Design the lower half of a motor unit on a 2 × 4 stud footprint (15.8 × 31.8 mm). Pupils must see inside. It clutches studs 4.88 × 1.7 mm.

Datum: footprint centre, underside; y toward the output. The axis is 9.0 mm up. The motor is 12 mm across, 10 over upright flats, 15 long (up to 0.2 over), with its front at y = 2. The reducer, 12.3 across, follows. Its flange, 1.0 thick from y = 9.95, has a flat foot 12.3 wide, 6.15 below the axis. Its 9.0 nose ends at y = 15.9. A circuit board 12.6 wide and 0.4 thick lies above, its underside at 17.75. Each of its long edges has a notch of 0.65 radius, centred on the edge at y = −11.8.

The cover comes down last and is joined for good at 2.85 up. Its pegs hold the motor and the reducer down. Its walls are 1.2 at the sides and 1.05 at the ends, with a 9.1 slot under the nose to be closed. Motor and board are wired before that. Reaction torque reaches 64 N mm, thrust 3 N. 40,000 a year.

Everything is wired before the cover closes, so this half carries all the contents and stays open from above. Clear polycarbonate shows the motor and the reducer's housing, and welds to the cover.

Underneath, the stud room is 1.8 mm deep below a 1.05 mm deck. The tubes have a 1.1 mm wall.

Two cradles, 1.4 mm thick, hold the motor's flats with 0.04 mm of play at their lower edges, which the draft opens to 0.2 mm at the upper. Their cheeks rise to 17.75 mm and carry the board as well. A stop 15.25 mm behind the motor's front allows for a long can. The reducer's foot stands flat on the deck and takes the torque, about 10 N at its edge. Saddles on both sides of the flange form a 1.05 mm groove that takes the thrust.

A lip 1.2 mm high locates the cover, and a tongue closes the slot under the nose. It rises to 7.0 mm, hollowed to 9.1 round the nose, which leaves gaps of about 0.5 mm at most. A tongue that stopped at 4.85 mm would leave an opening of about 3.5 mm² on each side of the round nose. On the ledge, a ridge 0.3 mm high and 0.5 mm wide melts into the ultrasonic weld.

All of it draws straight up or down, so a two-plate injection mould is enough.

The model, in build123d:

```python
"""Motor base. Carries gearmotor and board, so that they are wired in the open before the case comes down over them."""

from math import radians, sqrt, tan
from build123d import *

PITCH = 8.0
PLAY = 0.1                                  # off each side of a piece
PLATE, BRICK = 3.2, 9.6
WALL = 1.5
DRAFT = 0.5                                 # degrees, on walls along the pull
TUBE_D = 6.5
TUBE_BORE = 4.7
PEG_D = 3.2
CLEAR_TUBE_BORE = 4.3
HOLE_Z = 5.8


def span(studs):
    """Outside length of a piece of so many studs."""
    return studs * PITCH - 2 * PLAY


END_PLAY = 0.05                             # at each thrust face of the reducer
MODULE_H = 2 * BRICK
MODULE_Z = -PLATE
CASE_W, CASE_L, CASE_WALL, CASE_END, CASE_ROOF = span(2), span(4), 1.2, 1.05, 1.05  # walls
BASE_H, DECK, LIP_W, LIP_H, LIP_PLAY = 2.85, 1.05, 1.1, 1.2, 0.05   # deck and lip
DIRECTOR_H, DIRECTOR_W, DIRECTOR_ANGLE = 0.3, 0.5, 75   # energy director, which melts into the weld between base and case
AXIS_Z = HOLE_Z - MODULE_Z
CAN_D = 12.0
CAN_FLATS = 10.0
CAN_L = 15.0
CAN_FACE_Y = 2.0
CAN_ALLOWANCE = 0.25
CRADLE_YS, CRADLE_T, SADDLE_H, NIB_D, NIB_X = (-11.8, -4.0), 1.4, 6.4, 0.7, 6.05
PLANETS, PLANET_WIDTHS = (3, 3, 4), (1.1, 1.1, 2.2)     # the slow stage is twice as wide, and shares its load among four
STAGES = len(PLANETS)
CARRIER_T = 0.8
CAP_T = 0.8
STAGE_ZS = [CAP_T + END_PLAY + sum(width + CARRIER_T + 2 * END_PLAY for width in PLANET_WIDTHS[:k]) for k in range(STAGES + 1)]
STACK, NOSE_END = STAGE_ZS[-1], CASE_L / 2 - CAN_FACE_Y
RING_D = 2 * (AXIS_Z - BASE_H)
FLANGE_T = 1.0
NOSE_D = 9.0
OUTPUT_D = 7.0
MOTOR_BOARD_T = 0.4
MOTOR_BOARD_Z = MODULE_H - CASE_ROOF - MOTOR_BOARD_T
UP = (Align.CENTER, Align.CENTER, Align.MIN)
SLOPE = tan(radians(DRAFT))


def section(points, plane=Plane.XZ):
    """A closed outline, by default (radius, height) for revolving about z."""
    with BuildSketch(plane) as outline:
        with BuildLine():
            Polyline(*points, close=True)
        make_face()
    return outline.sketch


def sockets(across, along, bore=TUBE_BORE):
    """The room under a plate: its wall and its pegs or tubes grip the studs."""
    with BuildSketch() as room:
        Rectangle(span(across) - 2 * WALL, span(along) - 2 * WALL)
        with GridLocations(PITCH, PITCH, max(across - 1, 1), along - 1):
            Circle((PEG_D if across == 1 else TUBE_D) / 2, mode=Mode.SUBTRACT)
            if across > 1:
                Circle(bore / 2)
    return room.sketch


def across(y):
    return Plane.XZ.offset(-y)


OUTPUT_SLOT = NOSE_D + 2 * LIP_PLAY
TONGUE_TOP = 7.0                            # the tongue's tips beside the nose are still 0.4 thick here


def can_room():
    """The can's seat, its cheeks drafted open toward the sketch's own -y, which is up, as far as the case's roof."""
    r, flat, top = CAN_D / 2, CAN_FLATS / 2 + 0.02, MODULE_H - AXIS_Z
    foot = sqrt(r ** 2 - flat ** 2)
    mouth = flat + 1.5 * (foot + top) * SLOPE
    with BuildSketch() as outline:
        with BuildLine():
            ThreePointArc((-flat, foot), (0, r), (flat, foot))
            Polyline((flat, foot), (mouth, -top), (-mouth, -top), (-flat, foot))
        make_face()
    return outline.sketch


def output_slot(z0, z1, less=0.0):
    """The opening in the case's front wall below the output's axis, drafted for the core."""
    half = [OUTPUT_SLOT / 2 - less + (AXIS_Z - z) * SLOPE for z in (z0, z1)]
    return section([(-half[0], z0), (half[0], z0), (half[1], z1), (-half[1], z1)], across(CASE_L / 2))


def energy_director():
    """A ridge all round the base's ledge, under the middle of the case's wall."""
    with BuildPart() as part:
        for hand, mode in ((1, Mode.ADD), (-1, Mode.SUBTRACT)):
            with BuildSketch(Plane.XY.offset(BASE_H)):
                Rectangle(CASE_W - CASE_WALL + hand * DIRECTOR_W, CASE_L - CASE_END + hand * DIRECTOR_W)
            extrude(amount=DIRECTOR_H, taper=hand * DIRECTOR_ANGLE / 2, mode=mode)
    return part.part


room_w, room_l = CASE_W - 2 * (CASE_WALL + LIP_PLAY), CASE_L - 2 * (CASE_END + LIP_PLAY)
deck, face = Plane.XY.offset(BASE_H), Plane((0, CAN_FACE_Y, AXIS_Z), x_dir=(1, 0, 0), z_dir=(0, 1, 0))
flange_y, groove, back = CAN_FACE_Y + STACK + FLANGE_T / 2, FLANGE_T + END_PLAY, CAN_FACE_Y - CAN_L - CAN_ALLOWANCE
with BuildPart() as stands:
    with BuildSketch(deck):                                         # cradles whose cheeks hold the can's flats and carry the board
        with Locations([(0, y) for y in CRADLE_YS]):
            Rectangle(room_w - 0.2, CRADLE_T)
    extrude(amount=MOTOR_BOARD_Z - BASE_H, taper=DRAFT)
    extrude(face * can_room(), amount=-CAN_L, mode=Mode.SUBTRACT)
    with Locations([(side * NIB_X, CRADLE_YS[0], MOTOR_BOARD_Z) for side in (-1, 1)]):
        Cylinder(NIB_D / 2, MOTOR_BOARD_T - END_PLAY, align=UP)
    with BuildSketch(deck):                                         # saddles on both sides of the ring gear's flange take its thrust
        with Locations((0, flange_y)):
            Rectangle(room_w - 0.2, groove + 2 * CRADLE_T)
            Rectangle(room_w, groove, mode=Mode.SUBTRACT)
            Rectangle(OUTPUT_D, PITCH, mode=Mode.SUBTRACT)
    extrude(amount=SADDLE_H - BASE_H, taper=DRAFT)
    with Locations(face):
        Cylinder(RING_D / 2 + PLAY, STACK, align=UP, mode=Mode.SUBTRACT)
        Cylinder(NOSE_D / 2 + 2 * PLAY, NOSE_END, align=UP, mode=Mode.SUBTRACT)
    with Locations((0, back, BASE_H)):                              # the motor's back stop
        Box(CRADLE_T, back + room_l / 2 - PLAY, 2 * LIP_H, align=(Align.CENTER, Align.MAX, Align.MIN))
with BuildPart() as part:
    Box(CASE_W, CASE_L, BASE_H, align=UP)
    extrude(sockets(2, 4, CLEAR_TUBE_BORE), amount=BASE_H - DECK, mode=Mode.SUBTRACT)
    with BuildSketch(deck):                                         # lip that locates the case for welding
        Rectangle(room_w, room_l)
        Rectangle(room_w - 2 * LIP_W, room_l - 2 * LIP_W, mode=Mode.SUBTRACT)
        with Locations((0, flange_y)):
            Rectangle(CASE_W, groove + 2 * PLAY, mode=Mode.SUBTRACT)
    extrude(amount=LIP_H)
    add(energy_director())
    add(stands.part)
    # tongue that closes the case's slot under the nose and on both sides of it
    extrude(output_slot(BASE_H, TONGUE_TOP, LIP_PLAY), amount=CASE_END + LIP_PLAY, dir=(0, -1, 0))
    with Locations((0, CASE_L / 2, AXIS_Z)):
        Cylinder(OUTPUT_SLOT / 2, 3 * CASE_WALL, rotation=(90, 0, 0), mode=Mode.SUBTRACT)

result = part.part
```
